- A latch for the battery door of an underwater scooter: it snaps shut as the door closes, and a thumb opens it.
- Datum: the axis of its 3 mm pivot pin, which lies across the scooter; Y aft, Z up. The pin's cheeks stand 15.6 mm apart.
- Door: a ledge whose rear edge is at Y -3.7. Its underside is at Z -31.5 there and rises forward by about 8.5 degrees. The door comes up from below.
- Spring: 8 mm outside diameter, seated on the hull at Y -6, Z 11. It is 8.3 mm long when shut, pushing aft with 6 N, and gives 9.5 N when open.
- Hull faces to rest on: Y -6 at Z -11, and Y -4.7 from Z 5 to 28.
- Door load on the latch: 4 N downward, from the battery's weight.
- Sea water and sand, no lubricant. 10,000 a year.

A rocker does both jobs: the thumb presses its top toward the hull, and the hook at its foot swings out. Acetal runs on a steel pin without grease and doesn't corrode.

The hook overlaps the ledge by about 2.3 mm. The hull stops the rocker after 11 degrees, when the hook has moved 31.5 x sin 11° = 6 mm, well clear. The spring acts 11 mm above the pin and the thumb about 21 mm, so opening ends at 9.5 x 11 / 21 = 5 N.

The hook's face is square to the line to the pin, so the door's weight can't turn the latch. A heel rests on the hull when shut. It holds the hook where the rising ledge meets the ramp below it and pushes it aside.

The whole outline is one section 15 mm wide. The injection mould parts at mid-width, and two core pins form the pivot hole.

CAD program (build123d, mm):

```python
"""Buckle. A sprung rocker round its pin, lying on its inner side: X runs up, Z points aft. Pressing the top lifts the hook.
The hook's face is square to the line to the pin, so that the cover's load doesn't turn it.
The heel rests on the belly, so that the closing cover meets the ramp under the hook and pushes it aside."""

import math
from build123d import *

SIDES = (1, -1)
fine_draft = 0.55
cover_z = 64
cover_gap = 0.3
knuckle_r = 3.2
knuckle_half = 7.5
buckle_y, buckle_z, buckle_swing, pad_y, spring_seat_y, buckle_spring_z = 145, 92, 11, 140.3, 139, 103
heel_z = 81
pin_d = 3


def rod(start, end, d, taper=0.0):
    """A round of diameter d at its start, narrowing by taper degrees toward its end."""
    way = Vector(end) - Vector(start)
    at, less = Plane(start, z_dir=way), way.length * math.tan(math.radians(taper))
    return Solid.make_cone(d / 2, d / 2 - less, way.length, at) if taper else Solid.make_cylinder(d / 2, way.length, at)


def post(at, z0, z1, d, taper=0.0):
    return rod((*at, z0), (*at, z1), d, taper)


pad, hook, heel, seat = pad_y - buckle_y, cover_z - cover_gap - 3.25 - buckle_z, heel_z - buckle_z, spring_seat_y - buckle_y
stop = Vector(21, pad).rotate(Axis.Z, buckle_swing)
with BuildPart() as buckle:
    with BuildSketch(Plane.XZ):
        Polygon((hook - 7.5, 3), (hook - 7.5, 1), (hook - 1.2, -6), (hook + 0.4, -6), (hook, pad + 1.3), (hook + 3.2, pad + 1.3), (hook + 5, -1.3),
                (heel - 1.6, -0.2), (heel - 1, seat), (heel + 1, seat), (heel + 1.6, 0.1), (-4, 0.5), (4, 2.3), (19.5, 2.3),
                (stop.X - 1.6, stop.Y + 0.3), (stop.X, stop.Y), (23, 3.5), (22.2, 5), (-4, 4.2), (hook + 4.5, 1.5), (hook + 1.5, -0.8), (hook - 2, -0.8), (hook - 5.8, 3), align=None)
    extrude(amount=knuckle_half, taper=fine_draft)
    add(rod((0, 0, 0), (0, -knuckle_half, 0), 2 * knuckle_r, fine_draft))
    mirror(about=Plane.XZ)
    add(post((buckle_spring_z - buckle_z, 0), 2.5, 0.8, 6, 3))
    add([rod((0, 0, 0), (0, s * 9, 0), pin_d + 0.25, -fine_draft) for s in SIDES], mode=Mode.SUBTRACT)

result = buckle.part
```
